- Datum: the plane of four post tops on a quadcopter's frame, centred between them; x forward, mm.
- Job: a lid that closes the frame and holds the owner's video unit beneath it.
- Posts: tops from x ±16.6 to ±17.6, at y ±11.05, 1.8 thick. Beyond x ±17.6 the walls carry on 1.5 higher. Behind x -17.6 a bar of that height joins the two walls. Their outer faces are 23.9 apart.
- The walls have pilot holes for 1.4 mm cross screws at x ±19.3, 1.0 below the datum.
- Video unit: 32.5 x 30.5 in plan, against the lid's underside. M2 holes on a 20 square or M1.6 on 25.5. It runs warm and needs air.
- Load: 35 N down at x 15, when the craft lands on its back.
- Yearly need: 20,000, for use from 0 °C.

A thin lid with a skirt, in this number and for hard landings, is an injection moulding in polycarbonate. It parts just under its top, and a slide a side forms the cross holes.

The lid is 1.5 mm thick, so it lies flush with the walls. A 1.1 mm skirt leaves a pocket of 32.8 x 30.8 mm, which is 0.15 mm a side round the video unit. Four tabs reach past the posts outside the walls, where the cross screws act as pins in shear.

Two windows let air to the unit. The 3.4 mm bar between them carries two of the M2 holes, with 0.6 mm of plastic between each and the front window.

The strip ahead of the front window takes the landing: 35 N on a 20.3 mm span is 178 N mm, or about 51 MPa at the sunk name panel. That is close to the material's 60 MPa, so it must be tested.

CAD program (CadQuery, mm):

```python
"""Video plate. The datum, the plane of the posts' tops, is at z = 50.5 here."""

import math
import cadquery as cq

WALL_DRAFT = 0.6
M14_CLEAR = 1.5
M16_CLEAR = 1.8
M2_CLEAR = 2.2
FRAME_PARTING = 31.8
WALL_Y, WALL_T = 11.05, 2.2  # each wall's distance from the middle, and its thickness at FRAME_PARTING
POST_TOP = 50.5
CROSS_X, CROSS_Z = 19.3, 49.5  # the video plate's screws
PLATE_TOP, PLATE_T, PLATE_PARTING = 52, 1.5, 51.3
PLATE_L, PLATE_W, PLATE_R, PLATE_EDGE = 35, 33, 2.7, 0.45
POCKET_L, POCKET_W, POCKET_R = 32.8, 30.8, 1.5  # takes the standard 32.5 x 30.5 x 14.5 video unit with 0.15 all round
SKIRT_BOTTOM, SKIRT_NOTCH, NOTCH_HALF = 47, 48.7, 9.3
TAB_OUT, TAB_END, TAB_BOTTOM = 13.2, 21.3, 47.4
VIDEO_INNER, VIDEO_OUTER = 20, 25.5  # the two standard patterns, M2 and M1.6
VIDEO_SINK_D, VIDEO_SINK = 3.8, 0.5
WINDOW_L, WINDOW_W, CROSSBAR = 16.6, 23.4, 3.4
REAR_WINDOW_W, WINDOW_CORNER = 18.8, 1.5
PLATE_NOSE, PANEL_X, PANEL_L, PANEL_W, PANEL_DEPTH = 19.7, 15, 6.2, 17, 0.5
PLAQUE_X, PLAQUE_L, PLAQUE_W = 14.5, 3.2, 13.4
GROOVE_Y, GROOVE_W, GROOVE_DEPTH = 14.2, 0.6, 0.3


def slope(degrees):
    return math.tan(math.radians(degrees))


def both_ways(half):
    """A whole outline from the half that lies at positive first coordinates."""
    return [*half, *((-a, b) for a, b in reversed(half))]


def both_sides(half):
    """A whole outline from the half that lies at positive second coordinates."""
    return [*half, *((a, -b) for a, b in reversed(half))]


def outline(points, radius):
    """A polygon with rounded corners."""
    return cq.Sketch().polygon([*points, points[0]]).vertices().fillet(radius)


def rounded(length, width, radius):
    """A rectangle with rounded corners."""
    return cq.Sketch().rect(length, width).vertices().fillet(radius)


def level(z, x=0):
    return cq.Workplane("XY", origin=(x, 0, z))


def wall_face(z, side=1):
    """How far the wall's outer (1) or inner (-1) face stands from the middle at that height."""
    return WALL_Y + side * (WALL_T / 2 - (z - FRAME_PARTING) * slope(WALL_DRAFT))


def wall_slots(start, end, top):
    """The room that the two walls take in the video plate."""
    return (
        cq.Workplane("YZ", origin=(start, 0, 0))
        .polyline([(wall_face(45), 45), (wall_face(top), top), (wall_face(top, -1) - 0.15, top), (wall_face(45, -1) - 0.15, 45)])
        .close()
        .extrude(end - start)
        .mirror("XZ", union=True)
    )


def make_plate():
    lid_h = PLATE_TOP - PLATE_PARTING
    plate = (
        level(PLATE_PARTING)
        .placeSketch(rounded(PLATE_L, PLATE_W, PLATE_R))
        .extrude(lid_h)
        .union(
            level(PLATE_PARTING)
            .polyline(both_sides([(PLATE_NOSE, WALL_Y), (TAB_END, WALL_Y), (TAB_END, TAB_OUT), (-TAB_END, TAB_OUT), (-TAB_END, WALL_Y), (-PLATE_L / 2, WALL_Y)]))
            .close()
            .extrude(lid_h)
        )
        .faces(">Z")
        .edges()
        .fillet(PLATE_EDGE)
    )

    # drafted skirt: body, tabs and nose
    skirt_h = SKIRT_BOTTOM - PLATE_PARTING
    tab_y = (WALL_Y + TAB_OUT) / 2
    body = level(PLATE_PARTING).placeSketch(rounded(PLATE_L, PLATE_W, PLATE_R)).extrude(skirt_h, taper=WALL_DRAFT)
    tabs = (
        level(PLATE_PARTING)
        .pushPoints([(0, tab_y), (0, -tab_y)])
        .rect(2 * TAB_END, TAB_OUT - WALL_Y)
        .extrude(skirt_h, taper=WALL_DRAFT)
    )
    nose = level(PLATE_PARTING, PLATE_NOSE / 2).rect(PLATE_NOSE, 2 * WALL_Y + WALL_T).extrude(skirt_h, taper=WALL_DRAFT)
    plate = plate.union(body.union(tabs).union(nose))

    # hollow it to a lid with a skirt and four tabs
    pocket_h = 5
    spread = pocket_h * slope(WALL_DRAFT)
    pocket = (
        level(PLATE_TOP - PLATE_T - pocket_h)
        .placeSketch(rounded(POCKET_L + 2 * spread, POCKET_W + 2 * spread, POCKET_R + spread))
        .extrude(pocket_h, taper=WALL_DRAFT)
    )
    channel = (
        cq.Workplane("YZ")
        .polyline(both_ways([(wall_face(45), 45), (wall_face(POST_TOP), POST_TOP)]))
        .close()
        .extrude(TAB_END + 1, both=True)
    )
    side_view = (
        cq.Workplane("XZ")
        .placeSketch(outline(both_ways([(TAB_END + 0.05, PLATE_TOP + 3), (TAB_END - 0.05, TAB_BOTTOM), (PLATE_L / 2 + 1, TAB_BOTTOM), (PLATE_L / 2 - 1, SKIRT_BOTTOM + 0.05),
                                        (NOTCH_HALF + 1.7, SKIRT_BOTTOM + 0.05), (NOTCH_HALF, SKIRT_NOTCH)]), 0.8))
        .extrude(PLATE_W, both=True)
    )
    plate = plate.cut(pocket).cut(channel).intersect(side_view)
    for start, end in ((-TAB_END - 1, -PLATE_L / 2), (PLATE_L / 2, TAB_END + 1)):
        plate = plate.cut(wall_slots(start, end, PLATE_TOP + 1))

    # windows, name panel with its plaque, grooves and the two hole patterns
    windows = (
        cq.Sketch()
        .rect(WINDOW_L, WINDOW_W)
        .push([(-WINDOW_L - CROSSBAR, 0)])
        .rect(WINDOW_L, REAR_WINDOW_W)
        .reset()
        .vertices()
        .chamfer(WINDOW_CORNER)
        .reset()
        .vertices()
        .fillet(WINDOW_CORNER)
    )
    plate = plate.cut(level(PLATE_TOP).placeSketch(windows).extrude(-PLATE_T))
    panel = level(PLATE_TOP, PANEL_X).placeSketch(rounded(PANEL_L, PANEL_W, 1)).extrude(-PANEL_DEPTH, taper=45)
    plaque = level(PLATE_TOP - PANEL_DEPTH, PLAQUE_X).placeSketch(rounded(PLAQUE_L, PLAQUE_W, 0.9)).extrude(PANEL_DEPTH, taper=5)
    grooves = (
        level(PLATE_TOP)
        .pushPoints([(0, GROOVE_Y), (0, -GROOVE_Y)])
        .box(VIDEO_OUTER, GROOVE_W, 2 * GROOVE_DEPTH)
    )
    plate = (
        plate.cut(panel)
        .union(plaque)
        .cut(grooves)
        .copyWorkplane(level(PLATE_TOP))
        .rarray(VIDEO_OUTER, VIDEO_OUTER, 2, 2)
        .cboreHole(M16_CLEAR, VIDEO_SINK_D, VIDEO_SINK, PLATE_T)
        .rarray(VIDEO_INNER, VIDEO_INNER, 2, 2)
        .hole(M2_CLEAR, PLATE_T)
    )
    screws = (
        cq.Workplane("XZ")
        .pushPoints([(CROSS_X, CROSS_Z), (-CROSS_X, CROSS_Z)])
        .circle(M14_CLEAR / 2)
        .extrude(PLATE_W, both=True)
    )
    return plate.cut(screws)


result = make_plate()
```
